Inside each thigh of a seated display robot, one bar links hip and knee hinges 293 mm apart; the legs are posed by hand and held by friction of about 12 N m. Each hinge is an M10 bolt with a 28 mm friction disc, and, measured from the hip axis, the bar carries a pressed-in 10 mm stop pin 20 mm straight above it, while at the knee a 10 mm pin on the shin, 20 mm from the knee axis, must be stopped at 28 degrees above and 22 degrees below the line of the thigh. Two cover halves clamp on the bar from above and below with M4 screws at 75 and 205 mm, and their inside leaves a radius of 41 mm round the hip and 38 mm round the knee; 100 bars are needed a year.

A flat bar does all of this, so I laser-cut it from 9.53 mm 6061 plate and drill and ream only what needs it.

The ends are 60 mm discs. They back the friction discs fully, and they leave 4.9 mm of metal outside the knee's stop slot, which is 10.2 mm wide at 20 mm radius. The slot is cut with the outline. The hip's pin hole is reamed to 9.97 mm for a press fit.

Between the discs the bar is 30 mm wide, and the covers bear on its edges. Their M4 screws pass through 4.5 mm holes drilled across the width, which is what asks for thick plate: 2.5 mm stays on each side of the hole. That is the weakest section, with a modulus of 5.03 x 30² / 6 = 754 mm³. At the 12 N m where a hinge slips it sees 16 MPa, far below the metal's yield.

The model, in FreeCAD:

```python
"""Thigh bar, lying flat: the hip axis is at the origin, x runs toward the knee and y is up."""

import math
import FreeCAD as App
import Part
from FreeCAD import Vector


THIGH = 293
CLEAR = {2: 2.2, 2.5: 2.9, 3: 3.4, 4: 4.5, 5: 5.5, 6: 6.6, 8: 9, 10: 10.2}
LEG_BAR = 9.53
BAR_END = 60
BAR_W = 30
STOP_R = 20
STOP_PIN = 10
KNEE_RANGE = (62, 112)
THIGH_SCREWS = (75, 205)
Y = Vector(0, 1, 0)
Z = Vector(0, 0, 1)


def polar(r, angle, z=0):
    return Vector(r * math.cos(math.radians(angle)), r * math.sin(math.radians(angle)), z)


def rods(d, starts, way, length):
    return [Part.makeCylinder(d / 2, length, p, way) for p in starts]


def stop_slot(centre, first, last):
    """Arc slot whose ends the stop pin meets at the two angles."""
    short = math.degrees(0.1 / STOP_R)
    a, m, b = min(first, last) + short, (first + last) / 2, max(first, last) - short
    r = (STOP_PIN + 0.2) / 2
    inner, outer = STOP_R - r, STOP_R + r
    edges = [
        Part.Arc(centre + polar(outer, a), centre + polar(outer, m), centre + polar(outer, b)).toShape(),
        Part.Arc(centre + polar(outer, b), centre + polar(STOP_R, b) + polar(r, b + 90), centre + polar(inner, b)).toShape(),
        Part.Arc(centre + polar(inner, b), centre + polar(inner, m), centre + polar(inner, a)).toShape(),
        Part.Arc(centre + polar(inner, a), centre + polar(STOP_R, a) + polar(r, a - 90), centre + polar(outer, a)).toShape(),
    ]
    return Part.Face(Part.Wire(edges))


def bar_outline(length):
    r = BAR_END / 2
    y = BAR_W / 2
    x = math.sqrt(r**2 - y**2)
    edges = [
        Part.LineSegment(Vector(x, -y, 0), Vector(length - x, -y, 0)).toShape(),
        Part.Arc(Vector(length - x, -y, 0), Vector(length + r, 0, 0), Vector(length - x, y, 0)).toShape(),
        Part.LineSegment(Vector(length - x, y, 0), Vector(x, y, 0)).toShape(),
        Part.Arc(Vector(x, y, 0), Vector(-r, 0, 0), Vector(x, -y, 0)).toShape(),
    ]
    return Part.Face(Part.Wire(edges))


HIP_PIN = 90
KNEE_PIN = 90


def bar_holes(pins, screws):
    return rods(STOP_PIN - 0.03, [p + Z * LEG_BAR for p in pins], -Z, LEG_BAR) + rods(CLEAR[4], [Vector(x, BAR_W / 2, LEG_BAR / 2) for x in screws], -Y, BAR_W)


def thigh_bar_holes():
    return bar_holes([polar(STOP_R, HIP_PIN)], THIGH_SCREWS)


drilled = True

knee = Vector(THIGH, 0, 0)
part = bar_outline(THIGH).extrude(Z * LEG_BAR)
cuts = rods(CLEAR[10], [Vector(0, 0, 0), knee], Z, LEG_BAR)
cuts.append(stop_slot(knee, *(KNEE_PIN - a for a in KNEE_RANGE)).extrude(Z * LEG_BAR))
if drilled:
    cuts += thigh_bar_holes()

result = part.cut(cuts)
Part.show(result)
```
